The body joins a hydrogen cartridge to a small pressure regulator and holds the regulator's parts on one axis. Heights are from the face that the cartridge seats on.

- Cartridge: M6 x 0.75 neck, 4.5 mm long, with a nose to 5.7 mm; up to 30 bar.
- Needle: 5.1 mm flange that must rest at 7.2 mm, and a 2.53 mm shank pressed in above it, up to 9 mm.
- Neck seal: O-ring 3.3 x 1, squeezed to 0.8 mm between the cartridge's nose and the flange's lower face at 6.5 mm. It keeps the 30 bar from the M6 thread and the press fit.
- Piston: 4.7 mm stem that moves 0.2 mm, its lower end at 9.6 mm.
- Small diaphragm: clamped on a flat at 12 mm by a cage 18.6 mm in diameter; the clamped ring starts at 7.6 mm diameter.
- Cap: external thread M20 x 0.75 from 16 mm up, with a flange that comes down to 22.5 mm. It must press on the cage, not on the body.

The spring's room, around 14.4 mm, must be open to the air. Pupils change cartridges by hand. 4,000 a year.

Everything here is round and on one axis, so the body is turned from bar, 22 mm across, in 6061-T6, which is light and takes fine threads. Both ends are machined, with the second held in soft jaws to keep the bores in line.

Pressure is easy to carry. On the 5.25 mm inlet bore, 30 bar pushes with 65 N, and the 1.8 mm floor shears at 65 / (π x 5 x 1.8), about 2.3 MPa. The cap's thread sets the diameter.

The M6 thread runs 6 mm deep, past the neck's end, so the cartridge seats on the face. A 2.5 mm hole grips the needle's shank, and a 5 mm bore clears the stem by 0.15 mm a side. It opens to 7.6 mm under the diaphragm.

The body ends at 22.4 mm, 0.1 mm short of the cap's flange, so tightening lands on the cage. Three lengths share that gap: 10.4 mm from the flat to the body's end, 4 mm of cage and 6.5 mm of cap. Each must be held to ±0.03 mm, which leaves at least 0.01 mm. A 1 mm cross hole vents the spring's room.

The model, in build123d:

```python
"""Regulator body."""

import math
from build123d import *

DRAFT = 1
NECK_D = 6
NECK_PITCH = 0.75
REG_D = 22
REG_L = 22.5
REG_CHAMFER = 0.5
INLET_THREAD_L, INLET_L, SEAT_WALL_Z, GUIDE_D, GUIDE_END_Z, CHAMBER_D, CHAMBER_Z = 6, 7.2, 9, 5, 11, 7.6, 12  # the tap runs two pitches past the neck
CAP_THREAD = 20
CAP_PITCH = 0.75
CAP_GAP = 0.1
BODY_THREAD_Z = 14.8
VENT_D = 1
VENT_Z = 14.4
NEEDLE_SHANK_D = 2.5


def tan(degrees):
    return math.tan(math.radians(degrees))


def post(d, z0, z1, at=((0, 0),), draft=DRAFT, mode=Mode.ADD):
    """Round bosses, d across at z0, that narrow toward z1 (or widen, with a negative draft)."""
    near, far = d / 2, d / 2 - abs(z1 - z0) * tan(draft)
    with Locations(*[(x, y, (z0 + z1) / 2) for x, y in at]):
        if draft:
            Cone(*((near, far) if z1 > z0 else (far, near)), abs(z1 - z0), mode=mode)
        else:
            Cylinder(near, abs(z1 - z0), mode=mode)


def bore(d, z0, z1, at=((0, 0),), draft=0):
    """Holes, d across at their mouth z0."""
    post(d, z0, z1, at, draft, Mode.SUBTRACT)


def lead_in(d, z, way, at=((0, 0),), size=0.3):
    """A chamfer at the mouth z of holes that run up (way 1) or down (way -1)."""
    bore(d + 2 * size, z, z + way * 2 * size, at, 45)


def turned(points, mode=Mode.ADD):
    """A profile of (radius, z), revolved about Z."""
    with BuildSketch(Plane.XZ) as profile:
        with BuildLine():
            Polyline(*points, close=True)
        make_face()
    return revolve(profile.sketch, Axis.Z, mode=mode)


def vent(reach):
    """Opens the spring's room to the air."""
    with BuildSketch(Plane.XZ) as hole:
        with Locations((0, VENT_Z)):
            Circle(VENT_D / 2)
    extrude(hole.sketch, reach, mode=Mode.SUBTRACT)


r, c, top = REG_D / 2, REG_CHAMFER, REG_L - CAP_GAP
with BuildPart() as body:
    turned([(0, 0), (r - c, 0), (r, c), (r, top - 0.2), (r - 0.2, top), (0, top)])
    bore(NECK_D, 0, INLET_THREAD_L)
    bore(NECK_D - NECK_PITCH, 0, INLET_L)
    bore(NEEDLE_SHANK_D, INLET_L, SEAT_WALL_Z)
    bore(GUIDE_D, CHAMBER_Z, SEAT_WALL_Z)
    bore(CHAMBER_D, CHAMBER_Z, GUIDE_END_Z)
    lead_in(GUIDE_D, GUIDE_END_Z, -1)
    bore(CAP_THREAD - CAP_PITCH, top, CHAMBER_Z)
    bore(CAP_THREAD, top, BODY_THREAD_Z)
    vent(r)

result = body.part
```
